A model servo's motor makes about 1 W in regular work and 11 W for 2 s when blocked. The housing band around it has to carry that heat outside.

Datum: case centre in plan, z up from the product's base, mm.

- The band fills z 5.5 to 20.1 between two plastic housings of 40.4 × 20, R1.3.
- Motor: Ø17 can, upright at x 9.7, pushed through from above.
- Four Ø2 clamping screws pass at (±17.7, ±7.5).
- A sensor hangs at x −10: 9 × 9 × 5 body, ears 16.2 across y, with wires below it.
- Locating lips of the neighbours enter from both ends, their outer faces 1.35 inside the outline.
- A soft lead grommet needs an opening 6 wide and 2.7 high in the −x wall, centred on z 5.5 and shared with the lower housing.
- The sides must stay within the 20 mm width.
- 50,000 a year.

Heat decides the material: aluminium 6063-T6 spreads it from the can over the whole band. Everything inside runs straight through, so the section is extruded, sawn and milled to 14.6 mm. An extruded bore of this size strays by about 0.2 mm either way, more than the can's play, so the die leaves it at 16.4 mm and it is bored to 17.05 mm, +0.03/0. The screw holes are too small for the die's mandrels and are drilled. Without draft, the motor bore keeps its 17.05 mm over the full length, and the 0.05 mm gap stays small for heat. A 0.3 mm chamfer leads the can in.

The far end is left solid around the motor. Toward the sensor a 1.2 mm ring closes the bore, and the rest is one open room with 1.2 mm walls and rounded posts for the 2.2 mm screw holes.

Six grooves on each side, 1.1 mm wide and 0.3 mm deep, add about 16% of outside surface without adding width. They leave 0.9 mm of wall beside the room and about 1.2 mm beside the motor. The grommet's upper half takes a milled notch 1.35 mm high.

CAD program (OpenSCAD, mm):

```openscad
/* Middle case. */

$fn = 96;
eps = 0.01;

CASE_L = 40.4;
CASE_W = 20;
CORNER_R = 1.3;
MIDDLE_Z = 5.5;
DECK_Z = 20.1;
LEAD_IN = 0.3;
SCREW_X = 17.7;
SCREW_Y = 7.5;
SCREW_HOLE_D = 2.2;

// pitch diameters, module * teeth; the servo's gears serve here only to place the motor
MOTOR_PINION_D = 0.3 * 10;
WHEEL_1_D = 0.3 * 48;
PINION_3_D = 0.4 * 13;
OUTPUT_GEAR_D = 0.4 * 42;
OUTPUT_X = -10;
PIN_1_X = OUTPUT_X + (OUTPUT_GEAR_D + PINION_3_D) / 2;
MOTOR_X = PIN_1_X + (WHEEL_1_D + MOTOR_PINION_D) / 2;

MIDDLE_WALL = 1.2;
MIDDLE_POST_R = 2.2;
MIDDLE_FILLET = 0.8;
MOTOR_SEAT_D = 17.05;
GROOVES = 6;
GROOVE_PITCH = 2.25;
GROOVE_W = 1.1;
GROOVE_DEPTH = 0.3;
GROOVE_ZS = [for (k = [0 : GROOVES - 1]) (MIDDLE_Z + DECK_Z) / 2 + (k - (GROOVES - 1) / 2) * GROOVE_PITCH];
NECK = [6, 3.2];
NOTCH = [NECK[0], NECK[1] - 0.5];  // the seam squeezes the neck

// The case in plan.
module outline() {
    offset(r = CORNER_R)
        square([CASE_L - 2 * CORNER_R, CASE_W - 2 * CORNER_R], center = true);
}

// The corner posts in plan, each rounded about its screw.
module posts(r) {
    for (sx = [-1, 1], sy = [-1, 1])
        translate([sx * (SCREW_X + r), sy * (SCREW_Y + r)])
            offset(r = r)
                square(2 * r, center = true);
}

// The room for sensor and wires, which ends at the ring round the motor.
module middle_cavity() {
    inner_l = CASE_L - 2 * MIDDLE_WALL;
    inner_w = CASE_W - 2 * MIDDLE_WALL;
    offset(r = MIDDLE_FILLET) offset(delta = -MIDDLE_FILLET)
        difference() {
            translate([-inner_l / 2, -inner_w / 2])
                square([inner_l / 2 + MOTOR_X, inner_w]);
            posts(MIDDLE_POST_R);
            translate([MOTOR_X, 0])
                circle(MOTOR_SEAT_D / 2 + MIDDLE_WALL);
        }
}

module relief_notch() {
    translate([-CASE_L / 2, 0, MIDDLE_Z])
        cube([4 * MIDDLE_WALL, NOTCH[0], NOTCH[1]], center = true);
}

module motor_lead_in() {
    translate([MOTOR_X, 0, DECK_Z - LEAD_IN - eps])
        cylinder(h = LEAD_IN + 2 * eps,
                 r1 = MOTOR_SEAT_D / 2 - eps,
                 r2 = MOTOR_SEAT_D / 2 + LEAD_IN + eps);
}

module cooling_grooves() {
    for (side = [-1, 1], z = GROOVE_ZS)
        translate([0, side * CASE_W / 2, z])
            cube([CASE_L, 2 * GROOVE_DEPTH, GROOVE_W], center = true);
}

module middle() {
    difference() {
        translate([0, 0, MIDDLE_Z])
            linear_extrude(height = DECK_Z - MIDDLE_Z)
                difference() {
                    outline();
                    middle_cavity();
                    translate([MOTOR_X, 0])
                        circle(d = MOTOR_SEAT_D);
                    for (sx = [-1, 1], sy = [-1, 1])
                        translate([sx * SCREW_X, sy * SCREW_Y])
                            circle(d = SCREW_HOLE_D);
                }
        motor_lead_in();
        cooling_grooves();
        relief_notch();
    }
}

middle();
```
